At a conveyor's infeed, two arms carry a clear polycarbonate bar and goods plate, and must move with the tail roller when the belt is tensioned. In x along the belt and z above the floor, each arm lies flat on a steel tail plate with M4 threads at (−548, 860) and (−508, 860), and reaches the end of the 20 × 20 mm bar centred at (−592, 861), to which it is cemented; a 9.5 mm screw head stands out at (−562, 860) and a 10 mm one, which can shift between x −534 and −522, at (−531, 860). A hand may press the plate's outer end at x −640 with 100 N, shared by both arms, and the unit should lift off upward; 80 arms a year.

The bar is polycarbonate and the joint is cemented, so the arm is polycarbonate too, routed from 5 mm sheet. It runs from x −602 to −498 and covers the whole end of the bar for a good glue face.

The two screw heads decide its shape. Notches 11 and 23 wide, open at the bottom, drop over them, so the tensioning screw stays within reach of a key and the infeed lifts straight off once the M4 screws are out. The wide notch lets its screw head shift as the belt is tensioned. Each 4.5 mm screw hole keeps about 6 mm of material beside it.

Above the notches 16.5 mm remains. With 50 N at x −640, the section at the first notch's inner edge sees 50 × 83.5/(5 × 16.5²/6) = 18 MPa, which polycarbonate carries well. The upper corners are rounded 4 mm.

The model, in CadQuery:

```python
"""Infeed arm, drawn flat: x along the belt, y the height above the floor (the brief's z), z through its thickness."""

import cadquery as cq

CLEAR = {3: 3.4, 4: 4.5, 5: 5.5, 6: 6.6, 8: 9, 16: 17.5}  # ISO 273 medium
CAP_HEAD = {3: 5.5, 4: 7, 5: 8.5, 6: 10, 8: 13, 16: 24}
BED_TOP = 873
TAIL_D = 26
TAIL_AT = (-562, BED_TOP - TAIL_D / 2)
TAIL_SCREW = (-531, TAIL_AT[1])
TRANSFER_T = 5
INFEED_BAR, INFEED_BAR_X, INFEED_ARM_END, INFEED_ARM_Z = 20, -592, -498, (850, 882)
INFEED_SCREWS = [(x, TAIL_AT[1]) for x in (-548, -508)]  # in the tail plates, so that the infeed plate follows the roller when the belt is tensioned
TAIL_SLOT = 18
TAIL_SLOT_X = TAIL_SCREW[0] + 3


def infeed_arm():
    """Its two notches drop over the heads of the axle's screw and the tensioning screw."""
    (low, high), start, head = INFEED_ARM_Z, INFEED_BAR_X - INFEED_BAR / 2, CAP_HEAD[6] + 1
    arm = (
        cq.Workplane("XY")
        .box(INFEED_ARM_END - start, high - low, TRANSFER_T, centered=False)
        .edges("|Z")
        .edges(">Y")
        .fillet(4)
        .translate((start, low, 0))
    )
    for x, wide in ((TAIL_AT[0], head), (TAIL_SLOT_X, head + TAIL_SLOT - 6)):
        notch = (
            cq.Workplane("XY")
            .box(wide, high - low, TRANSFER_T, centered=(True, False, False))
            .edges("|Z")
            .fillet(4)
            .translate((x, TAIL_AT[1] + head / 2 - (high - low), 0))
        )
        arm = arm.cut(notch)
    return arm


screw_holes = cq.Workplane("XY").pushPoints(INFEED_SCREWS).circle(CLEAR[4] / 2).extrude(TRANSFER_T)

result = infeed_arm().cut(screw_holes)
```
